Carries the force of an air piston out to a guided load. All positions are from the shoulder that the piston set is clamped against; the rod end is forward.

- Clamped set: two bores of 13 H7. An M12 x 1.25 nut, 10.8 mm high, seats 8 mm behind the shoulder at 25 N m (10 kN). Nothing may reach 20.5 mm behind it.
- An O-ring seals on the 13 mm diameter, 2 to 4 mm behind.
- Bush: 20 mm bore. Rod seal and wiper lips measure 19.4 mm when free, and go on from the clamped end.
- With the rod in, the wiper ends 57 mm ahead; end blows push the rod 0.94 mm further in.
- Load: internal M10 x 1.5, 16 mm deep, with a wrench grip.
- 25 mm stroke, up to 500 mm/s and up to 50 kg, but at most 1 J at the stroke's end (50 kg at 200 mm/s); end blows of 6.9 kN.
- Dust, -10 to 60 °C; 2,000 a year.

Seals and bush need a hard, smooth surface, so the rod is C45 steel, turned, ground and hard chromed to 19.97 mm, the middle of 20 f7.

The stub is 12.975 mm where it centres the piston set and 12 mm at the thread, so the O-ring passes clear over the thread. A relief of 10.2 mm diameter lets the nut reach its seat. There, 10 kN of preload gives 10,000 / 82 = 122 MPa.

The shoulder has a 2 mm lead at 20 degrees. It starts at 18.5 mm, inside the free lips, so they slide on without being cut.

The rod ends 61.5 mm ahead of the shoulder, 4.5 mm outside the wiper. Two flats, 17 mm across and 3.5 mm long, hold it while the nut is tightened. They stay 1 mm clear of the wiper, just more than the 0.94 mm an end blow takes, a thin margin still to be tested.

The part in CadQuery (millimetres):

```python
"""Piston rod; z = 0 is the end of its threaded stub, 20 mm behind the shoulder, and +z is forward."""

import math
import cadquery as cq

STROKE = 25
EDGE = 0.2  # broken edges
LEAD = 0.5  # chamfers of pilots and turned corners
POINT_ANGLE = 140  # of the twist drills
BODY_L = 62.5
REAR_WALL = 6
BLOCK_L = 22
SPIGOT_L = 6.5
PISTON_L = 18
PILOT_D = 13  # reamed H7; it and its O-ring pass clear over the stub's thread
BUMPER_H = 3.5
SEAT_L = 2
BUMPER_PROUD = BUMPER_H - SEAT_L
PISTON_X = REAR_WALL + BUMPER_PROUD
HOLDER_X = PISTON_X + PISTON_L
HOLDER_L = BODY_L - SPIGOT_L - BUMPER_PROUD - STROKE - HOLDER_X
ROD_D = 19.97  # the middle of 20 f7, over 20 micrometres of chrome
ROD_OUT = 4.5  # before the block, retracted
TIP_CHAMFER_L, TIP_CHAMFER_R = 0.8, 1.1
SEAL_LEAD, SEAL_LEAD_ANGLE = 2, 20  # at the shoulder, over which wiper and rod seal go on; it starts 0.4 inside their free lips
FLATS_AF, FLATS_L, FLATS_R = 17, 3.5, 1  # they stay outside the wiper when the rear bumper is squeezed
TIP_D = 10
TIP_TAP_DRILL = 8.5
TIP_THREAD_L, TIP_DRILL_L = 16, 20  # the depth of ISO 21287's female rod end for a 50 bore
STUB_D = PILOT_D - 0.025  # the middle of 13 f7
STUB_THREAD_D = 12
STUB_CHAMFER = 0.9
STUB_THREAD_L, STUB_RELIEF_W, STUB_RELIEF_D = 10, 2.5, 10.2
PILOT_Z = STUB_THREAD_L + STUB_RELIEF_W
ROD_X = PISTON_X  # the stub ends flush with the piston
SHOULDER_X = HOLDER_X + HOLDER_L - SEAT_L
TIP_X = BODY_L + BLOCK_L + ROD_OUT
STUB_L, ROD_L = SHOULDER_X - ROD_X, TIP_X - ROD_X


def tan(degrees):
    return math.tan(math.radians(degrees))


def point_length(d):
    return d / 2 / tan(POINT_ANGLE / 2)


def tapped_hole(d, thread_l, drill_d, drill_l):
    """The room of a countersunk blind tapped hole, from z = 0 downward."""
    return (
        cq.Workplane("XZ")
        .polyline([
            (0, 0), (0, -drill_l - point_length(drill_d)), (drill_d / 2, -drill_l), (drill_d / 2, -thread_l),
            (d / 2, -thread_l), (d / 2, -EDGE), (d / 2 + EDGE, 0),
        ])
        .close()
        .revolve(360, (0, 0, 0), (0, 1, 0))
    )


rod = (
    cq.Workplane("XZ")
    .polyline([
        (0, 0), (STUB_THREAD_D / 2 - STUB_CHAMFER, 0), (STUB_THREAD_D / 2, STUB_CHAMFER),
        (STUB_THREAD_D / 2, PILOT_Z), (STUB_D / 2, PILOT_Z + LEAD), (STUB_D / 2, STUB_L),
        (ROD_D / 2 - SEAL_LEAD * tan(SEAL_LEAD_ANGLE), STUB_L), (ROD_D / 2, STUB_L + SEAL_LEAD),
        (ROD_D / 2, ROD_L - TIP_CHAMFER_L), (ROD_D / 2 - TIP_CHAMFER_R, ROD_L), (0, ROD_L),
    ])
    .close()
    .revolve(360, (0, 0, 0), (0, 1, 0))
)

# thread relief
relief = (
    cq.Workplane("XZ")
    .moveTo(STUB_RELIEF_D / 2, STUB_THREAD_L)
    .rect(STUB_D, STUB_RELIEF_W, centered=False)
    .revolve(360, (0, 0, 0), (0, 1, 0))
)

tip_hole = tapped_hole(TIP_D, TIP_THREAD_L, TIP_TAP_DRILL, TIP_DRILL_L).translate((0, 0, ROD_L))

flats = (
    cq.Workplane("YZ", origin=(0, 0, ROD_L))
    .rarray(FLATS_AF + ROD_D, 1, 2, 1)
    .rect(ROD_D, 2 * FLATS_L)
    .extrude(ROD_D, both=True)
    .edges("|X")
    .fillet(FLATS_R)
)

result = rod.cut(relief).cut(tip_hole).cut(flats)
```
